Please design the right side of a benchtop robot's base, 850 mm long and 105 mm high. It carries the frame and the mains panel. Datum: outer face, front end, underside.

- Cross members rest at height 51, y 15, 285, 575, 835; M6 screws 35 inboard.
- Floor, 1 mm sheet, underside at 0: M4 screws 34 inboard, y 130, 330, 520, 720.
- Feet, M6 studs: 34 inboard, y 70, 780.
- Upright on the outer face: M5 screws at y 638, 702, heights 16, 92; 5 mm dowels at y 632, 708, height 66.
- Panel, height 68: switch y 60 (20 mm, flats 18.5) and fuse y 160 (13 mm, flats 12), both clipping into 3 mm; D-sub y 120 (20.4 × 11.6, M3 screws 25 apart); inlet y 200 (29 × 22, M3 screws 40 apart).
- Earth lugs, M4: 35 inboard, y 228, 243, 258, 312, 345. The rail is anodised; mask a 12 mm pad round each, so that the lug meets bare metal.

Load is 550 N, indoors. We need 100 a year.

Everything here lies along one straight length, so the rail is a 6063-T6 extrusion, sawn and then machined. A hollow 25 mm wide makes it stiff and gives two walls to work with.

Two 6 mm ledges run along the inside. The upper one, topped at 51 mm, takes the cross members and earth screws. The lower one starts 1 mm up, so the floor sheet ends flush, and takes floor and feet. Both are thick enough to tap directly.

Slots for 20-series nuts run at 16 and 92 mm, so the upright's screws need no threads in a thin wall. Its dowels are pressed through both walls, which holds them square. A third slot runs along the top.

The outer wall is 3 mm because the switch and fuse clip into that thickness. Their flats stop them turning. Behind them the inner wall has only round holes, for the switch's wires and the fuse's body. The inlet and D-sub openings go through both walls.

CAD program (build123d, mm):

```python
"""Right rail."""

from build123d import *

UP = (0, 0, 1)
DOWN = (0, 0, -1)
LEFT = (-1, 0, 0)
RIGHT = (1, 0, 0)
REAR = (0, 1, 0)
BOTH = (-1, 1)
CUT = Mode.SUBTRACT
DOWEL_SEAT = 4.98
BASE_W = 770
BASE_L = 850
BASE_H = 105
HALF = BASE_W / 2
SIDE_W, SIDE_WALL, SIDE_FACE, SLOT_HEIGHTS, TOP_SLOT = 25, 2.5, 3, (16, 92), 14
SLOT_OPEN, SLOT_LIP, SLOT_W, SLOT_DEPTH = 5.5, 2, 11, 7  # for 20-series slot nuts
SHELF_Z, SHELF_T, SHELF_W, SHELF_BOLT_X = 51, 6, 20, 350
CROSS_YS = (15, 285, 575, 835)
SHEET_T = 1
FLOOR_EDGE_X = 351
FLOOR_SCREWS = [(s * FLOOR_EDGE_X, y) for s in BOTH for y in (130, 330, 520, 720)]
FEET = [(s * FLOOR_EDGE_X, y) for s in BOTH for y in (70, 780)]
PANEL_Z, SWITCH_Y, DSUB_Y, FUSE_Y, INLET_Y = 68, 60, 120, 160, 200  # right side
SWITCH_HOLE, SWITCH_FLATS, FUSE_HOLE, FUSE_FLATS = 20, 18.5, 13, 12  # two flats keep each from turning
DSUB_CUTOUT = (20.4, 11.6, 3.2)
DSUB_PITCH, INLET_PITCH = 25, 40  # D-sub 9 and IEC 60320 C14 flanges
RISER_Z = 66
EARTH_AT = (305, 345)
RAIL_EARTHS = {wire: (SHELF_BOLT_X, y) for wire, y in (("mains", 228), ("deck", 243), ("supply", 258), ("cross member", 312), ("floor", EARTH_AT[1]))}
POST_Y = 620
POST_DOWEL_YS = (12, 88)
GROMMET_HOLE = 15


def at_z(spots, z, about=(0, 0)):
    return [(about[0] + x, about[1] + y, z) for x, y in spots]


def facing(spots, way):
    return [Location(Plane(spot, z_dir=way)) for spot in spots]


def patch(u, v, mode=Mode.ADD, r=0):
    with Locations((sum(u) / 2, sum(v) / 2)):
        if r:
            RectangleRounded(abs(u[1] - u[0]), abs(v[1] - v[0]), r, mode=mode)
        else:
            Rectangle(abs(u[1] - u[0]), abs(v[1] - v[0]), mode=mode)


def bore(spots, way, d, depth):
    """Holes into a face that looks along way."""
    with Locations(*facing(spots, way)):
        Cylinder(d / 2, depth, align=(Align.CENTER, Align.CENTER, Align.MAX), mode=CUT)


def tap(spots, way, m, depth):
    bore(spots, way, m, depth)


def side_rail_section(inward):
    with BuildSketch() as section:
        def span(a, b):
            return (inward * a, inward * b)
        patch(span(0, SIDE_W), (0, BASE_H), r=1)
        patch(span(SIDE_FACE, SIDE_W - SIDE_WALL), (SIDE_WALL, BASE_H - SLOT_DEPTH - SIDE_WALL), CUT, r=1)
        for z in SLOT_HEIGHTS:
            patch(span(0, SLOT_DEPTH + SIDE_WALL), (z - SLOT_W / 2 - SIDE_WALL, z + SLOT_W / 2 + SIDE_WALL))
            patch(span(0, SLOT_LIP), (z - SLOT_OPEN / 2, z + SLOT_OPEN / 2), CUT)
            patch(span(SLOT_LIP, SLOT_DEPTH), (z - SLOT_W / 2, z + SLOT_W / 2), CUT)
        patch(span(TOP_SLOT - SLOT_OPEN / 2, TOP_SLOT + SLOT_OPEN / 2), (BASE_H - SLOT_LIP, BASE_H), CUT)
        patch(span(TOP_SLOT - SLOT_W / 2, TOP_SLOT + SLOT_W / 2), (BASE_H - SLOT_DEPTH, BASE_H - SLOT_LIP), CUT)
        patch(span(SIDE_W - 1, SIDE_W + SHELF_W), (SHELF_Z - SHELF_T, SHELF_Z))  # carries the cross members
        patch(span(SIDE_W - 1, SIDE_W + SHELF_W), (SHEET_T, SHEET_T + SHELF_T))  # carries floor and feet
    return section.sketch


def side_rail(side):
    def own(spots, z):
        return at_z([(x, y) for x, y in spots if x * side > 0], z, (-side * HALF, 0))
    with BuildPart() as rail:
        extrude(Plane.XZ * side_rail_section(-side), BASE_L, dir=REAR)
        tap(own([(side * SHELF_BOLT_X, y) for y in CROSS_YS], SHELF_Z), UP, 6, SHELF_T)
        tap(own(FLOOR_SCREWS, SHEET_T), DOWN, 4, SHELF_T)
        tap(own(FEET, SHEET_T), DOWN, 6, SHELF_T)
        bore([(0, POST_Y + y, RISER_Z) for y in POST_DOWEL_YS], (side, 0, 0), DOWEL_SEAT, SIDE_W)
    return rail.part


def panel_cutouts():
    with BuildSketch(Plane.YZ) as cutouts:
        with Locations((INLET_Y, PANEL_Z)):
            RectangleRounded(29, 22, 4.5)  # IEC 60320 C14 inlet
        with Locations((DSUB_Y, PANEL_Z)):
            RectangleRounded(*DSUB_CUTOUT)  # D-sub 9
    return cutouts.sketch


def double_d(d, flats):
    with BuildSketch() as hole:
        Circle(d / 2)
        Rectangle(flats, 2 * d, mode=Mode.INTERSECT)
        fillet(hole.vertices(), 2)
    return hole.sketch


def keyed_cutouts():
    return Plane.YZ * (Pos(SWITCH_Y, PANEL_Z) * double_d(SWITCH_HOLE, SWITCH_FLATS) + Pos(FUSE_Y, PANEL_Z) * double_d(FUSE_HOLE, FUSE_FLATS))


with BuildPart() as rail:
    add(side_rail(1))
    extrude(panel_cutouts(), -SIDE_W, mode=CUT)
    extrude(keyed_cutouts(), SIDE_FACE, dir=LEFT, mode=CUT)
    bore([(-SIDE_W, SWITCH_Y, PANEL_Z)], LEFT, GROMMET_HOLE, SIDE_WALL)
    bore([(-SIDE_W, FUSE_Y, PANEL_Z)], LEFT, FUSE_HOLE, SIDE_WALL)
    tap(at_z(RAIL_EARTHS.values(), SHELF_Z, (-HALF, 0)), UP, 4, SHELF_T)
    tap([(0, y + s * pitch / 2, PANEL_Z) for y, pitch in ((INLET_Y, INLET_PITCH), (DSUB_Y, DSUB_PITCH)) for s in BOTH], RIGHT, 3, SIDE_FACE)

result = rail.part
```
